Job: join the propeller, the shaft and the magnet ring of a small outrunner motor into one rotor that runs true at 38,000 rpm. Peak torque is 0.04 N m.

Heights from the motor's mounting face, on its axis:
- Shaft: 2.014 mm press seat, with a shoulder at 8.5 mm.
- Propeller: hub 10 mm across, seated at 10.5 mm, held by two M2 screws 5 mm apart that reach 2 mm below the seat.
- Steel ring: 21.2 mm bore, 22.8 mm outside, from 3.3 to 8.4 mm.
- Fourteen magnets, 3.6 mm wide, bonded inside the ring from 3.5 to 7.5 mm. They must be evenly spaced.
- The windings inside reach up to 8.15 mm and need cooling air.

The motor works in the open, in dry weather. Yearly need: 4,000.

Runout matters most at this speed, so the shaft bore and the spigot for the ring are turned in one chucking, from 7075-T6 bar. The spigot is 21.24 mm, a 0.04 mm press in the ring.

Below the spigot a comb 1 mm high reaches down between the magnets. Its fourteen gaps are 3.65 mm wide, so it spaces the magnets while their adhesive sets.

The underside lies at 8.5 mm, on the shaft's shoulder and 0.35 mm above the windings. The propeller's seat is 10 mm across and 2 mm thick, which gives its screws their full 2 mm of thread. From there the top slopes down to the rim.

Eight windows are milled through for air. They leave eight spokes, 0.6 mm wide, in four pairs. Peak torque puts at most 0.04 N m / 5 mm = 8 N on all eight together, or 1 N each, at their inner ends. Thrust goes from the seat straight into the shaft and does not load them.

The model, in CadQuery:

```python
"""Rotor bell."""

import math
import cadquery as cq

SIDES = (1, -1)
M2 = 2
STATOR_H = 4
STATOR_Z = 3.5
POLES = 14
MAGNET_W = 3.6
RING_D = 22.8
RING_BORE = 21.2
RING_Z = 3.3
RING_H = 5.1
RING_PRESS, COMB_H, COMB_PLAY = 0.04, 1, 0.05  # the bell's spigot is pressed into the ring, and ends in a comb that spaces the magnets
BELL_RECESS_D, BELL_UNDER, BELL_RIM_Z, BELL_CHAMFER = 20.25, 8.5, 9, 0.4
SEAT_D, SEAT_Z = 10, 10.5
SPOKE_W, SPOKE_SPREAD, SPOKE_R = 0.6, 18, 0.8  # four pairs of spokes
SHAFT_D = 2
PROP_SCREW_PITCH = 5
STATOR_TOP = STATOR_Z + STATOR_H
RING_TOP = RING_Z + RING_H
SPIGOT_D, COMB_Z = RING_BORE + RING_PRESS, STATOR_TOP - COMB_H
SHAFT_CHAMFER = 0.15


def polar(r, degrees):
    return r * math.cos(math.radians(degrees)), r * math.sin(math.radians(degrees))


PROP_SCREWS = [(0, way * PROP_SCREW_PITCH / 2) for way in SIDES]


def turned(points):
    """A half section (radius, z), revolved about z."""
    return cq.Workplane("XZ").polyline(points).close().revolve(360, (0, 0, 0), (0, 1, 0))


def bell_window(first, last):
    """The opening between two spokes, at their angles."""
    inner, outer = SEAT_D / 2, BELL_RECESS_D / 2 - 0.05
    middle = (first + last) / 2
    # the angles that half a spoke takes up at either radius
    inner_gap = math.degrees(math.asin(SPOKE_W / 2 / inner))
    outer_gap = math.degrees(math.asin(SPOKE_W / 2 / outer))
    return (
        cq.Workplane("XY")
        .moveTo(*polar(inner, first + inner_gap))
        .lineTo(*polar(outer, first + outer_gap))
        .threePointArc(polar(outer, middle), polar(outer, last - outer_gap))
        .lineTo(*polar(inner, last - inner_gap))
        .threePointArc(polar(inner, middle), polar(inner, first + inner_gap))
        .close()
        .extrude(SEAT_Z)
        .edges("|Z")
        .fillet(SPOKE_R)
    )


BELL_WINDOWS = [(-SPOKE_SPREAD, SPOKE_SPREAD), (SPOKE_SPREAD, 90 - SPOKE_SPREAD)]

bore, rim, spigot, recess = SHAFT_D / 2, RING_D / 2, SPIGOT_D / 2, BELL_RECESS_D / 2
bell = turned([(bore, BELL_UNDER + SHAFT_CHAMFER), (bore + SHAFT_CHAMFER, BELL_UNDER), (recess, BELL_UNDER), (recess, COMB_Z), (spigot, COMB_Z), (spigot, RING_TOP),
               (rim, RING_TOP), (rim, BELL_RIM_Z - BELL_CHAMFER), (rim - BELL_CHAMFER, BELL_RIM_Z), (SEAT_D / 2, SEAT_Z), (bore, SEAT_Z)])

magnets = (
    cq.Workplane("XY", origin=(0, 0, COMB_Z))
    .polarArray(recess, 0, 360, POLES)
    .rect(MAGNET_W, MAGNET_W + COMB_PLAY)
    .extrude(COMB_H)
)
bell = bell.cut(magnets)

for angles in BELL_WINDOWS:
    window = bell_window(*angles)
    for turn in (0, 90, 180, 270):
        bell = bell.cut(window.rotate((0, 0, 0), (0, 0, 1), turn))

screw_holes = cq.Workplane("XY").pushPoints(PROP_SCREWS).circle(M2 / 2).extrude(SEAT_Z)
bell = bell.cut(screw_holes)

result = bell
```
